This part joins a roller's tube to its shaft end and turns with them at 713 rpm. Taking the tube's end face as datum, it sits flush there in a 72 H7 counterbore, 25 mm deep, that ends on a shoulder of 68 mm bore in an aluminium 6061-T6 tube; it also takes a shaft of 24.05 mm (-0.009/+0.004) that reaches 40 mm in and stops with a 28 mm collar against the outer face. The bearing's 750 N acts 23 mm outside the datum and goes round the joints once a turn at 0 to 40 °C, the rotor must be light, up to 210 g mm of unbalance must be correctable from outside after assembly, and 400 are needed a year.

Both joints carry a load that rotates, about 17 N m at the datum, so they must be tight all round. I use the tube's own alloy, so that the outer fit stays the same from 0 to 40 °C.

The rim is 72.08 mm across and 25 mm long, which gives 0.045 to 0.105 mm of interference for shrinking in. A 2 mm lead-in at 15 degrees starts it. A 40 mm boss behind the rim carries the 24 H7 bore on to 40 mm, so the shaft gets its full grip without metal at full width. A 2 mm fillet joins boss and rim.

The hub is turned from bar, with rim and bore cut in one chucking so that they share an axis. Eight M10 holes, 16 mm deep on a 52 mm circle, open at the outer face. Four neighbouring screws of about 6.6 g correct some 450 g mm, twice what is asked.

The model, in build123d:

```python
"""Hub."""

from math import radians, tan
from build123d import *

EDGE = 0.5  # chamfer on edges that a hand meets
LEAD_IN, LEAD_ANGLE = 2, 15  # on the press fits
DRILL_POINT = 140  # at the bottom of blind holes
HUB_D, HUB_TIGHT, HUB_RIM = 72, 0.08, 25  # shrunk in: tube at 80 C, hub from dry ice
HUB_L, BOSS_D, BOSS_FILLET = 40, 40, 2
BALANCE_THREAD = (10, 16, 8.5, 21)  # size, depth, core, drilled depth
BALANCE_HOLES, BALANCE_R = 8, 26  # take ISO 4026 screws with thread locker, as each rotor's unbalance asks
SHAFT_D = 24
LEAD_DROP = LEAD_IN * tan(radians(LEAD_ANGLE))
UNDERSIDE = Rotation(180, 0, 0)


def point_length(d, angle=DRILL_POINT):
    """Length of a drill's cone."""
    return d / 2 / tan(radians(angle / 2))


def blind_hole(d, depth, core, drilled):
    """What a drill and then a tap take away, from z = 0 down."""
    with BuildPart() as hole:
        with BuildSketch(Plane.XZ):
            Polygon((0, 0), (0, -drilled - point_length(core)), (core / 2, -drilled), (core / 2, -depth),
                    (d / 2, -depth), (d / 2, 0), align=None)
        revolve(axis=Axis.Z)
    return hole.part


rim, bore = (HUB_D + HUB_TIGHT) / 2, SHAFT_D / 2
with BuildPart() as hub:
    with BuildSketch(Plane.XZ) as section:
        Polygon((bore, EDGE), (bore + EDGE, 0), (rim - EDGE, 0), (rim, EDGE), (rim, HUB_RIM - LEAD_IN),
                (rim - LEAD_DROP, HUB_RIM), (BOSS_D / 2, HUB_RIM), (BOSS_D / 2, HUB_L - EDGE),
                (BOSS_D / 2 - EDGE, HUB_L), (bore, HUB_L), align=None)
        fillet(section.vertices().sort_by_distance((BOSS_D / 2, HUB_RIM))[0], BOSS_FILLET)
    revolve(axis=Axis.Z)
    with Locations(UNDERSIDE), PolarLocations(BALANCE_R, BALANCE_HOLES):
        add(blind_hole(*BALANCE_THREAD), mode=Mode.SUBTRACT)

result = hub.part
```
